The front wheel of a rubber track turns on a fixed axle held in a sliding fork. Design the axle. All positions are from its middle.

- The fork's legs stand 67.4 apart, inside to inside. Each has an 11 hole for an M10 bolt, which reaches inward to ±19.
- Two ball bearings, 20 × 47 × 14, have their inner faces at ±8.5. Their inner rings must not wander.
- Two rotary pressure seals for a 20 shaft turn with the wheel. Their lips rub between ±25 and ±32, in silt.
- Grease arrives through a hollow bolt at one end and must reach the space between the bearings.
- The belt loads each bearing with up to 3.9 kN.
- The axle slides in between legs that are already welded.

Yearly need: 120.

Seal lips rubbing in silt decide the material: 420 stainless, turned, induction hardened, and ground where seals and bearings sit.

The axle is 67 long, 0.2 short at each end, so it slides between the welded legs and the bolts take up the rest. A collar of 25, from −8.5 to +8.5, gives both bearings a shoulder. Outside them, grooves of 19 take standard circlips.

A bore of 8.5 runs right through and is tapped M10 for 28 from each end. It serves both bolts and carries the grease, which leaves by a 4 mm cross hole in the collar, between the bearings.

The load acts 18 from each end: 3.9 kN × 18 = 70 N·m. On a 20 shaft with a 10 hole that is about 95 MPa, which hardened 420 carries easily.

The model, in FreeCAD:

```python
"""Idler axle."""

import FreeCAD as App
import Part
from FreeCAD import Vector

SIDES = (-1, 1)
X, Z = Vector(1, 0, 0), Vector(0, 0, 1)
PITCH = {4: 0.7, 5: 0.8, 6: 1, 8: 1.25, 10: 1.5, 12: 1.75, 16: 2}
EDGE = 0.5  # lead-in on turned edges
SEAT = 0.01
CLIP_GROOVE = 19
CLIP_SLOT = 1.3
B6204 = (20, 47, 14)
GREASE_WAY = 4
FRAME_GAP = 84
IDLER_SEAT = 8.5
FORK_T = 8
FORK_HALF = FRAME_GAP / 2 - 0.3 - FORK_T
AXLE_THREAD = 28
AXLE_PLAY = 0.2  # at each end, to slide in between welded plates; the bolts take it up

IDLER_AXLE_HALF = FORK_HALF - AXLE_PLAY
AXLE_BORE = 10 - PITCH[10]
AXLE_COLLAR = 25


def axle_outside(half, seat):
    r = (B6204[0] + SEAT) / 2
    collar = AXLE_COLLAR / 2
    return [
        (r - EDGE, -half),
        (r, -half + EDGE),
        (r, -seat),
        (collar - EDGE, -seat),
        (collar, -seat + EDGE),
        (collar, seat - EDGE),
        (collar - EDGE, seat),
        (r, seat),
        (r, half - EDGE),
        (r - EDGE, half),
    ]


def clip_slots(seat):
    return [sorted(s * (seat + B6204[2] + z) for z in (0, CLIP_SLOT)) for s in SIDES]


def make_ring(bore, outside, height, base):
    ring = Part.makeCylinder(outside / 2, height, base)
    return ring.cut(Part.makeCylinder(bore / 2, height, base))


half = IDLER_AXLE_HALF
seat = IDLER_SEAT

outline = [(0, -half)] + axle_outside(half, seat) + [(0, half), (0, -half)]
section = Part.Face(Part.makePolygon([Vector(r, 0, z) for r, z in outline]))
shaft = section.revolve(Vector(0, 0, 0), Z, 360)

for start, stop in clip_slots(seat):
    shaft = shaft.cut(make_ring(CLIP_GROOVE, AXLE_COLLAR, CLIP_SLOT, Vector(0, 0, start)))

shaft = shaft.cut(Part.makeCylinder(AXLE_BORE / 2, 2 * half, Vector(0, 0, -half)))
for s in SIDES:
    shaft = shaft.cut(Part.makeCylinder(10 / 2, AXLE_THREAD, Vector(0, 0, s * half), Vector(0, 0, -s)))
shaft = shaft.cut(Part.makeCylinder(GREASE_WAY / 2, half, Vector(0, 0, 0), X))

result = shaft.removeSplitter()
Part.show(result)
```
